A conveyor's timing drive runs in the open beside its side plate, and fingers must be kept out of it. Eighty-eight covers a year.

The datum is the middle of the belt's top, with y along the belt and z up. The plate is 8 mm aluminium. Its outer face is 50 from the belt's middle, and at this end it reaches to y −297 and down to z −103. Two M4 holes are tapped through it for the cover's screws, at y −231, z −16 and at y −266, z −96.

Two flanged pulleys, 32 across, stand from 2 to 28 outside that face. One is centred at y −283, z −17, the other at y −266, z −59. The lower one shifts 1 mm up or down when the belt is tensioned.

Some of these conveyors turn about their middle, past a fixed face 323 away. Machines pass overhead from z 20 upward. The drive must be reachable for service with a hex key.

The cover is a box, 80 × 105 and 31 deep, open toward the plate. Its walls are 1.5, which leaves 1.5 beside the upper pulley's flange and in front of both pulleys. It ends at y −302 and 81 from the belt's middle, so its rounded corner turns at about 312, inside the 323. Its top is at z 2, well below the passing machines.

I print it in PA12 powder. At 88 a year a mould would not pay, and printing needs no draft, which would use up the small clearances.

Two 12 mm posts inside carry the screws' force straight to the plate, so the thin front does not bend. M4 × 35 cap screws pass through them into the 8 mm plate, with their heads mostly sunk. The cover overhangs the plate's end and leaves a slit of 3.5, too narrow for a finger. The outer edges are rounded.

CAD program (CadQuery, mm):

```python
"""Gear cover, drawn flat: x runs along the belt (the brief's y) and y up (its z), both from the middle of the belt's top.
z = 0 is the plate's outer face, and the cover stands out from it toward -z.
"""

import cadquery as cq

EAR_Y, EAR_Z = -222, -103
COVER_Y, COVER_TOP, COVER_DEPTH, COVER_WALL, COVER_SEAT = -302, 2, 31, 1.5, 27.5
COVER_FIXINGS = [(-231, -16), (-266, -96)]

wide, high = EAR_Y - COVER_Y, COVER_TOP - EAR_Z
middle = (COVER_Y + wide / 2, EAR_Z + high / 2)

pocket = (
    cq.Workplane("XY", origin=(*middle, COVER_WALL - COVER_DEPTH))
    .box(wide - 2 * COVER_WALL, high - 2 * COVER_WALL, COVER_DEPTH - COVER_WALL, centered=(True, True, False))
    .edges("|Z")
    .fillet(4)
)
bosses = cq.Workplane("XY").pushPoints(COVER_FIXINGS).circle(6).extrude(COVER_WALL - COVER_DEPTH)

result = (
    cq.Workplane("XY", origin=(*middle, -COVER_DEPTH))
    .box(wide, high, COVER_DEPTH, centered=(True, True, False))
    .edges("|Z")
    .fillet(6)
    .faces("<Z")
    .edges()
    .fillet(COVER_WALL)
    .cut(pocket)
    .union(bosses)
    .copyWorkplane(cq.Workplane("XY"))
    .pushPoints(COVER_FIXINGS)
    .hole(4.8)
    .copyWorkplane(cq.Workplane("XY", origin=(0, 0, -COVER_SEAT)))
    .pushPoints(COVER_FIXINGS)
    .circle(8 / 2)
    .cutBlind(-COVER_DEPTH)
)
```
